Datum for all sizes: centre of the face brazed to the base, z up, mm.
- The lid closes a cold plate and leads coolant to and from its fins.
- Base: 57 square, with a plinth x -18.4 to 17.3, y ±24.4, 0.5 high. Fins on it reach z 4.5 and y ±20.
- Distributor: 0.8 thick, 38 wide along y, its underside at z 4.55. Its slot, 33.8 x 2.5, lies along x at (-1, 0); a 6.8 mm ear points to -x, out to x = -19.9.
- Two port blocks stand on the top at z 9.5, with 7.0 mm registers, 1 long, at x = -20 (inlet) and 20 (outlet).
- An aluminium carrier presses down at z 4 with 520 N and delivers 50 W there. Its opening is 56 square; its M3 threads are at (±34, ±21).
- Flow 1.3 l/min, up to 2 m/s; proof 10.5 bar; copper loop.
- Make 20,000 yearly.

Copper matches the loop and the base, and takes in the carrier's 50 W. The lid is milled from flat bar on both sides. Its pocket corners have a 2.7 mm radius, so an ordinary end mill can cut them.

The fin room is 5.35 mm deep: plinth, fins, 0.05 mm tip gap and distributor. The galleries go to 8 mm. Above the distributor the inlet gallery is 7 x 2.65 mm, which gives 1.2 m/s. Collectors 5.5 mm wide lie over both fin ends and join an outlet gallery at the side.

The roof over the galleries is 1.5 mm thick. Across the 7 mm span, proof pressure bends it to about 1.05 x 7²/(2 x 1.5²) = 11 MPa, which annealed copper bears.

All pockets stay 4 mm inside the base's edge, to leave a land for the braze. The flange, 78 x 64 x 4 mm, gives the carrier a broad seat for force and heat. The 7.1 mm ports locate the blocks.

CAD program (CadQuery, mm):

```python
"""Lid."""

import cadquery as cq

CHIP_T, FILM_T = 2.3, 0.2
BASE_T, LID_T = 2, 9.5
BASE_Z = CHIP_T + FILM_T
LID_Z = BASE_Z + BASE_T
M3_CLEAR = 3.4
SEAT_Z = 8.5
LID_W = 55
LID_R = 3
FLANGE_L = 78
FLANGE_W = 64
FLANGE_T = SEAT_Z - LID_Z
FLANGE_SCREWS = [(s * 34, t * 21) for s in (-1, 1) for t in (-1, 1)]
FIN_H = 4
PLINTH_H = 0.5
TIP_GAP = 0.05  # the rim closes first; the slot plate's thin cladding of filler bridges this gap, and is too little to plug a channel
ROOM_X0, ROOM_X1, ROOM_END, ROOM_R, GALLERY_H = -18.5, 17.4, 24.5, 2.7, 8
INLET_W, INLET_END, COLLECTOR_W = 7, 15, 5.5
SLOT_PLATE_T = 0.8
ROOM_H = PLINTH_H + FIN_H + TIP_GAP + SLOT_PLATE_T
PORT_X, PORT_D, PORT_DEPTH = 20, 7.1, 3
LID_POCKETS = [  # x0, y0, x1, y1, depth
    (ROOM_X0, -ROOM_END, ROOM_X1, ROOM_END, ROOM_H),  # fin room
    (-ROOM_END, -INLET_W / 2, INLET_END, INLET_W / 2, GALLERY_H),  # inlet gallery
    (ROOM_X0, ROOM_END - COLLECTOR_W, ROOM_END, ROOM_END, GALLERY_H),  # collectors at both ends of the fins
    (ROOM_X0, -ROOM_END, ROOM_END, COLLECTOR_W - ROOM_END, GALLERY_H),
    (ROOM_END - COLLECTOR_W, -ROOM_END, ROOM_END, ROOM_END, GALLERY_H)]  # outlet gallery
ON = (True, True, False)


def room(x0, y0, x1, y1, depth):
    return (
        cq.Workplane("XY")
        .box(x1 - x0, y1 - y0, depth, centered=False)
        .edges("|Z")
        .fillet(ROOM_R)
        .translate((x0, y0, 0))
    )


body = cq.Workplane("XY").box(LID_W, LID_W, LID_T, centered=ON).edges("|Z").fillet(LID_R)
lid = cq.Workplane("XY").box(FLANGE_L, FLANGE_W, FLANGE_T, centered=ON).union(body)
for pocket in LID_POCKETS:
    lid = lid.cut(room(*pocket))
lid = (
    lid.copyWorkplane(cq.Workplane("XY", origin=(0, 0, LID_T)))
    .pushPoints([(-PORT_X, 0), (PORT_X, 0)])
    .hole(PORT_D, PORT_DEPTH)
    .copyWorkplane(cq.Workplane("XY", origin=(0, 0, FLANGE_T)))
    .pushPoints(FLANGE_SCREWS)
    .hole(M3_CLEAR)
)

result = lid
```
